A track sprocket's hub slides onto the end of a driven axle and has to be clamped endwise against the axle's shoulder. Taking the hub's outer face as datum, the 30 mm axle ends 1 mm below it with an M12 thread in its centre, the face runs from 33 to 53 mm in diameter, and a guard stands 40 mm further out. The M12 bolt has a 26.6 mm flange and pulls with 40 kN, and wet soil packs round everything; 80 of the clamping pieces are used a year.

The piece spans from the bolt's flange to the hub's face, and it must not touch the axle first. The 1 mm gap beneath it makes sure that the bolt's pull goes into the hub.

A plain disc will do, 48 mm across and 10 mm thick, with a 13.5 mm hole. It bears on the hub from 33 to 48 mm, an area of 954 mm², so 40 kN presses with 42 MPa. Shear round the bolt's flange is 40,000 / (π x 26.6 x 10) = 48 MPa, which S235 bears. Bending is what sets the thickness. The pull acts under the flange at a mean radius of about 10.4 mm, and the hub takes it from 16.5 mm outward, a lever of 6.1 mm. Across a diameter that makes 40,000 x 6.1 / π = 77,700 N mm. A disc 6 mm thick would meet it with a section modulus of (48 - 13.5) x 6² / 6 = 207 mm³: 375 MPa, where S235 yields at 235 MPa. It would dish and the bolt would lose pull.

At 10 mm the modulus is 575 mm³ and the stress 135 MPa, and the bolt, which is 30 mm long, still has 19 mm of thread in the axle.

At 48 mm it stays inside the hub's 53 mm face and leaves no lip to catch soil. It is laser-cut from plate. Its finish is down as black powder coat, and that must be changed to zinc plating before it is made. Powder coat would creep under the bolt's flange and against the hub, and the bolt would slacken; the hub's designer is asked to keep the hub's face free of paint for the same reason. At 10 mm thick, plate and bolt head together stand about 22 mm out, well clear of the guard.

The model, in CadQuery:

```python
"""Axle end plate."""

import cadquery as cq

CLEAR = {3: 3.4, 4: 4.5, 5: 5.5, 6: 6.6, 8: 9, 10: 11, 12: 13.5, 14: 15.5}  # ISO 273 medium

plate = (
    cq.Workplane("XY")
    .circle(24)
    .extrude(10)  # at 6 thick the bolt's pull would dish it
    .faces(">Z")
    .workplane()
    .hole(CLEAR[12])
)

result = plate
```
